- Visible face of a power outlet once its cover is open. It also keeps a sliding shutter in place.
- Datum: outlet centre, h from the seat it rests on.
- Around it: a foam seal with a 50.4 × 66.4 mm opening. Above: the shut cover at h = 2.0.
- Below: shutter blades with their top at h = −1.8; side runners up to h = −0.2 beyond y = ±28.7. A spring and its seat reach the same height at y = 23.3 to 28.7, from x = 3.9 toward +x.
- Supports at h = 0: shoulders of four uprights, each 1.2 × 13.3 mm, which pass through at x = ±22.3, y = ±15; two bosses at x = −20.5 and 19.5, y = 0, bored 2.7 mm down to h = −4.8 and countersunk to 3.3 mm at the top.
- Plug openings: 5 × 9 mm at x = 0, y = ±7.5, ±22.5; 3 × 2.6 mm at x = −14, y = 0, ±15; 7.7 × 2.3 mm at (−18.15, 31.15).
- Plugs arrive slightly off line. No loose fasteners.
- 120,000 a year.

Between seat and cover there are 2.0 mm, so the plate is 1.6 mm thick and clears the cover by 0.4 mm. At 49.6 × 65.6 mm it drops inside the seal's opening. I mould it in PC-ABS V0, which stakes cleanly.

Left flat, it would leave 1.8 mm over the shutter's blades, enough for a wire to wander sideways. Collars round the seven contact ports therefore reach 1.6 mm down and end 0.2 mm above the blades. They also keep the shutter from lifting. The power ports have 0.6 mm chamfers that lead a plug in.

Slots let the four uprights through. Two 2.5 mm pegs pass the bosses and are staked into 4 mm heads below, so there are no screws to come loose near live parts. Since the pegs sit at −20.5 and 19.5 mm, a reversed plate misses the bores by 1 mm. Slid over by that much, its pegs do enter, but its slots have only 0.3 mm of play along x, so it lands on the uprights' tops and won't go down.

CAD program (FreeCAD, mm):

```python
"""Top plate. Its origin lies on the face that sits on the outlet body."""

from math import radians, tan
import FreeCAD as App
import Part
from FreeCAD import Vector

POLES, POLE_PITCH = 4, 15
DEEP_DRAFT = 0.6
DOME_DRAFT = 30
SHUT_OFF = 3  # the lean of snap arms, beside which a mould's halves meet
PLAY, ROOT_R, CORNER_R = 0.2, 0.4, 0.5  # the play of mouldings, and their radii at roots and in upright corners
SHEET = 0.6
WINDOW_L = 47
WINDOW_R = 1
OUTLET_H = 12
FLOOR_T = 1.3
POCKET_L, POCKET_W, POCKET_R = 50, 66, 1.5
PORT_L, PORT_W = 5, 9
BUS_PORT_X, BUS_PORT_L, BUS_PORT_W = -14, 3, 2.6
GUIDE_END, GUIDE_Y, GUIDE_L, GUIDE_W = -22, 31.15, 7.7, 2.3  # slot for the plug's earthed guide blade, a round-edged copper flat of 7.5 x 2 whose chamfered tip leads its jaws by 8
RIB_T = 1.2
TAB_W = 7
TAB_T = 1.2
TAB_SLIT, TAB_POST, TAB_SHOULDER = 1.4, 3, 1.2
PEG_XS = (-20.5, 19.5)  # unequal, so that the top plate fits one way
PEG_D = 2.5
PEG_L = 7.2
PEG_HEAD_D = 4
PEG_HEAD_H = 1
BLADE_T = 1.6
SLIDE_PLAY = 0.1
RUNNER_Y, RUNNER_W = 30.75, 4
TOP_T, PORT_LEAD = 1.6, 0.6
COVER_T = 3.2  # it squeezes foam of 15 kPa by 31% at the hinges, and by a quarter at the free corners, which bow 0.23
SEAL_GAP = 2
FLOOR_Z, LEDGE_Z = SEAL_GAP + FLOOR_T, OUTLET_H - COVER_T - SEAL_GAP
TAB_X, PORTAL_Z = WINDOW_L / 2 - SLIDE_PLAY, LEDGE_Z + TOP_T
GUIDE_X = GUIDE_END + GUIDE_L / 2
SPRING_Z = FLOOR_Z + SLIDE_PLAY + BLADE_T


def rounded_block(x, y, length, width, radius, z, height):
    """A block centred on x and y, with rounded upright corners, that stands on z."""
    block = Part.makeBox(length, width, height, Vector(x - length / 2, y - width / 2, z))
    return block.makeFillet(radius, [e for e in block.Edges if e.BoundBox.ZLength > height / 2])


def edges_at(shape, z):
    """The edges that lie flat at that height."""
    return [e for e in shape.Edges if all(abs(v.Z - z) < 0.01 for v in e.Vertexes)]


def poles(count=POLES):
    """The places in y of the power ports, or of the bus ports between them."""
    return [POLE_PITCH * (i - (count - 1) / 2) for i in range(count)]


def outlet_ports(z, height):
    """The maker's own tap-off face: four power ports, three bus ports and the slot that lets a plug in one way only."""
    ports = [rounded_block(0, y, PORT_L, PORT_W, WINDOW_R, z, height) for y in poles()]
    ports += [rounded_block(BUS_PORT_X, y, BUS_PORT_L, BUS_PORT_W, CORNER_R, z, height) for y in poles(POLES - 1)]
    ports.append(rounded_block(GUIDE_X, GUIDE_Y, GUIDE_L, GUIDE_W, CORNER_R, z, height))
    return ports


staked = True

collar = LEDGE_Z - SPRING_Z - PLAY
down = Vector(0, 0, -1)

plate = rounded_block(0, 0, POCKET_L - 2 * PLAY, POCKET_W - 2 * PLAY, POCKET_R, 0, TOP_T)
plate = plate.cut(Part.makeBox(GUIDE_L, RUNNER_W, TOP_T, Vector(GUIDE_END, GUIDE_Y, 0)))

# slots for the four uprights, from which the outlet's snap tabs hang
tab_top = TAB_X - (PORTAL_Z + SHEET) * tan(radians(SHUT_OFF))
slot_x = tab_top - TAB_T / 2
slot_l = TAB_T + 3 * PLAY
slot_w = TAB_W + 2 * (TAB_SLIT + TAB_POST - TAB_SHOULDER + PLAY)
plate = plate.cut([
    rounded_block(x, y, slot_l, slot_w, ROOT_R, 0, TOP_T)
    for x in (-slot_x, slot_x)
    for y in (-POLE_PITCH, POLE_PITCH)
])

# collars that reach down to the shutter
collars = [
    rounded_block(0, y, PORT_L + 2 * RIB_T, PORT_W + 2 * RIB_T, WINDOW_R + RIB_T, -collar, collar)
    for y in poles()
]
collars += [
    rounded_block(BUS_PORT_X, y, BUS_PORT_L + 2 * RIB_T, BUS_PORT_W + 2 * RIB_T, CORNER_R + RIB_T, -collar, collar)
    for y in poles(POLES - 1)
]
plate = plate.fuse(collars).removeSplitter()
plate = plate.cut(outlet_ports(-collar, collar + TOP_T)).removeSplitter()
plate = plate.makeChamfer(PORT_LEAD, [
    e for e in edges_at(plate, TOP_T)
    if abs(e.CenterOfMass.x) < PORT_L and abs(e.CenterOfMass.y) < RUNNER_Y
])

# pegs, staked under the outlet's floor
peg_l = LEDGE_Z - SEAL_GAP if staked else PEG_L
peg_tip_r = PEG_D / 2 - peg_l * tan(radians(DEEP_DRAFT))
pegs = [Part.makeCone(PEG_D / 2, peg_tip_r, peg_l, Vector(x, 0, 0), down) for x in PEG_XS]
plate = plate.fuse(pegs).removeSplitter()

# the roots of collars and pegs lie inside the slots and the plate's rim
root_x = max(abs(x) for x in PEG_XS) + ROOT_R
root_y = POCKET_W / 2 - RUNNER_W
plate = plate.makeFillet(ROOT_R, [
    e for e in edges_at(plate, 0)
    if abs(e.CenterOfMass.x) < root_x and abs(e.CenterOfMass.y) < root_y
])

if staked:
    head_tip_r = PEG_HEAD_D / 2 - PEG_HEAD_H * tan(radians(DOME_DRAFT))
    heads = [
        Part.makeCone(PEG_HEAD_D / 2, head_tip_r, PEG_HEAD_H, Vector(x, 0, -peg_l), down)
        for x in PEG_XS
    ]
    plate = plate.fuse(heads).removeSplitter()

result = plate
Part.show(result)
```
